- **Job:** one sheet of the inner stator core of an eight-pole servo motor. The core has twelve poles and is 46 mm long.
- **Inside:** a rotor 30.4 mm across turns at 6000 rpm and needs a gap of 0.4 mm.
- **Outside:** a steel yoke ring is shrunk on. It has twelve inner flats, 25.1 mm from the axis. Each has a notch in the middle that locates a pole: 0.8 mm deep, 4 mm wide at its mouth, with sides that close in by 30 degrees.
- **Coils:** wound beforehand, then slid onto the poles from outside, before the yoke goes on. They need as much room as the iron can spare.
- **Flux:** 0.31 mWb per pole, at 400 Hz.
- **Handling:** the sheets must reach assembly as one firm stack.
- **Number:** 1.84 million a year.

At 400 Hz the core must be laminated: 92 sheets of 0.5 mm M400-50A make up the 46 mm. Such numbers call for a progressive die.

The sheet is a star. Its teeth are straight, 4 mm wide, so finished coils slide on from outside. Their flux density is 0.31 mWb / (4 x 46 mm) = 1.68 T, about where the steel begins to saturate. Wider teeth would cost copper.

Bridges 0.5 mm thick join the teeth round a 31.2 mm bore and keep the star in one piece. They leak: at 2 T each carries 0.5 x 46 mm x 2 T = 0.046 mWb, about 15 % of a tooth's flux. Their thickness is therefore kept to that of the sheet.

The tapered tips are 0.02 mm oversize across the star, so the yoke grips them.

Four half-sheared pegs, 1.2 mm across, lock each sheet into the next. They sit in the teeth, with 1.4 mm of steel on either side.

With pegs on every sheet, the die would also lock each core to the next, and no single stack of 92 would come out. One sheet in 92 therefore differs: the end sheet, whose pegs would stand 0.25 mm out of the stack, has four holes of 1.2 mm pierced right through in their place. It still grips its neighbour's pegs, and parts one core from the next. The punches for these holes come into play at every 92nd stroke of the die.

The model builds both sheets. Its result is the one with pegs, of which a core takes 91; `end_sheet` is the other.

The model, in CadQuery:

```python
"""Tooth lamination."""

from math import cos, radians, sin, tan
import cadquery as cq

SHEET_T = 0.5
TEETH = 12
TOOTH_PITCH = 360 / TEETH
STATOR_BORE, BRIDGE_T, BRIDGE_ARC, ROOT_R, TOOTH_W, TOOTH_R, YOKE_R = 31.2, 0.5, 14, 16.3, 4, 25.9, 25.1
TIP_TAPER = 30
TOOTH_PRESS = 0.02
LOCK_D = 1.2
LOCK_H = 0.25
LOCK_PRESS = 0.02
LOCKS = 4
STAR_LOCK_R = 22


def polar(r, angle):
    return r * cos(radians(angle)), r * sin(radians(angle))


TIP = [(TOOTH_R, TOOTH_W / 2 - (TOOTH_R - YOKE_R) * tan(radians(TIP_TAPER))), (YOKE_R, TOOTH_W / 2)]
HALF_TOOTH = [*[(x + TOOTH_PRESS / 2, y) for x, y in TIP], (ROOT_R, TOOTH_W / 2), polar(STATOR_BORE / 2 + BRIDGE_T, (TOOTH_PITCH - BRIDGE_ARC) / 2)]
STAR_LOCKS = [polar(STAR_LOCK_R, k * 360 / LOCKS) for k in range(LOCKS)]


def star(thickness):
    tooth = (
        cq.Workplane("XY")
        .polyline([(x, -y) for x, y in reversed(HALF_TOOTH)] + HALF_TOOTH)
        .close()
        .extrude(thickness)
    )
    body = (
        cq.Workplane("XY")
        .circle(STATOR_BORE / 2 + BRIDGE_T)
        .circle(STATOR_BORE / 2)
        .extrude(thickness)
    )
    for k in range(TEETH):
        body = body.union(tooth.rotate((0, 0, 0), (0, 0, 1), k * TOOTH_PITCH))
    return body


locks = STAR_LOCKS

pegs = (
    cq.Workplane("XY")
    .workplane(offset=SHEET_T)
    .pushPoints(locks)
    .circle((LOCK_D + LOCK_PRESS) / 2)
    .extrude(LOCK_H)
)
recesses = cq.Workplane("XY").pushPoints(locks).circle(LOCK_D / 2).extrude(LOCK_H)

sheet = star(SHEET_T).union(pegs).cut(recesses)

result = sheet
```
